- Holds a flat cable on the side of a servo in a robot finger, so that the loops at the joints above and below keep their slack.
- The servo's side is flat there, with two M2.5 threads, 12 mm apart and 4 mm deep.
- The cable is 7.5 mm wide and 0.15 mm thick. It runs midway between the threads, square to the line that joins them.
- A foam pad, 18 mm along the cable, 7.5 mm wide and 2 mm thick, lies on the cable and should be squeezed by about a third.
- Only light tugs from the moving loops; no sharp edge may reach the cable.
- Dry indoor use, twenty a year.

The foam does the holding, so the clamp only has to set its height. The channel is 1.5 mm deep; less 0.15 mm of cable, the 2 mm foam is pressed to 1.35 mm, a squeeze of 32 %. The ends of the bar rest on the servo, so tightening the screws harder does not crush the cable.

The channel is 7.7 mm wide, 0.2 mm more than the cable. With threads only 12 mm apart there is little left beside it: holes of 2.7 mm leave 0.8 mm of wall, and ordinary 2.9 mm ones would leave less.

The bar is 21 mm long, 8.5 mm wide and 3 mm thick, with 1.5 mm of roof over the channel. The foam sticks out 4.75 mm on either side, so the cable bends away from foam and not from the bar's edge. It does not cover the channel's sides, which stand 0.1 mm from the cable's edges, and a sideways tug can bring the cable against their four upright corners. Left square, these would be sharp edges on the cable, so they are rounded to a radius of 0.5 mm.

Sintered PA12 gives such a small piece without tooling.

The model, in build123d:

```python
"""Cable clamp."""

from build123d import *

SIDE_HOLE_Y = 6
CLAMP_L, CLAMP_W, CLAMP_T, CLAMP_CORNER = 21, 8.5, 3, 1
FOAM_T = 2
FOAM_SQUEEZE = 0.65
FLAT_WAYS, FLAT_PITCH, FLAT_T = 14, 0.5, 0.15  # the flat cable's conductors, their pitch and its thickness
FLAT_W = (FLAT_WAYS + 1) * FLAT_PITCH
FLAT_PLAY, CLAMP_HOLE = 0.2, 2.7  # beside the cable in the clamp's channel, and ISO 273 fine holes that leave a wall of 0.8 to it
MOUTH_R = 0.5  # on the channel's upright corners, which the cable's edges can touch
UP = (Align.CENTER, Align.CENTER, Align.MIN)

with BuildPart() as clamp:
    with BuildSketch():
        RectangleRounded(CLAMP_W, CLAMP_L, CLAMP_CORNER)
    extrude(amount=CLAMP_T)
    Box(CLAMP_W, FLAT_W + FLAT_PLAY, FLAT_T + FOAM_T - FOAM_SQUEEZE, align=UP, mode=Mode.SUBTRACT)
    fillet(clamp.edges().filter_by(Axis.Z).group_by(Axis.Z)[0], MOUTH_R)
    with GridLocations(0, 2 * SIDE_HOLE_Y, 1, 2):
        Hole(CLAMP_HOLE / 2)

result = clamp.part
```
